At the end of a gripper's opening stroke, its piston must land softly on the cylinder's flat end wall. Measure from the piston's front face.
- Boss on the piston: 14 mm across and 1.2 mm high, with a 14.8 mm barb over its last 0.5 mm. The part must go on by hand and stay on.
- End wall: 7.7 mm away at the start, with a 10.4 mm opening at its centre. The piston must travel at least 6.1 mm, and the boss must not strike the wall.
- Bore round it: 32 mm. Return air enters at the bore's outer corner and must reach the whole piston quickly.
- Up to 563 N at rest; arrival at 100 mm/s, 60 times a minute.
- Greased, dry air, 5 to 60 °C.
- 3,000 a year.

The thickness has little freedom: 7.7 − 6.1 allows 1.6 mm, and the boss needs more than 1.2 mm. At 1.5 mm, the ring can be squeezed by 0.3 mm before the boss meets the wall.

TPU is tough enough for repeated blows and stretches over a barb. The 13.8 mm bore has to open by only 7% to pass 14.8 mm. Its lip is 0.65 mm thick and sits in the 0.7 mm below the barb; above it the bore widens to 15.4 mm to clear the barb.

With a 24 mm outside, the face has about 240 mm² left after its vents, so 563 N presses it with 2.3 MPa. Three vents, 2 mm wide and 0.4 mm deep, let return air in under the seated ring.

It is injection moulded. One half of the tool forms the vented face, the other holds the ring and ejects it, with no side action.

The model, in CadQuery:

```python
"""Bumper."""

import cadquery as cq

JAWS = 3
BUMPER_D, BUMPER_T = 24, 1.5
BUMPER_BORE, BUMPER_LIP, BUMPER_MOUTH = 13.8, 0.65, 15.4  # its lip grips the boss behind the barb
VENT_W, VENT_DEEP = 2, 0.4  # let air under the seated bumper

bumper = (
    cq.Workplane("XY")
    .circle(BUMPER_D / 2)
    .extrude(BUMPER_T)
    .faces(">Z")
    .workplane(origin=(0, 0, BUMPER_T))
    .cboreHole(BUMPER_BORE, BUMPER_MOUTH, BUMPER_T - BUMPER_LIP)
    .faces(">Z")
    .workplane(origin=(0, 0, BUMPER_T))
    .polarArray(BUMPER_D / 2, 0, 360, JAWS)
    .rect(BUMPER_BORE, VENT_W)
    .cutBlind(-VENT_DEEP)
)

result = bumper
```
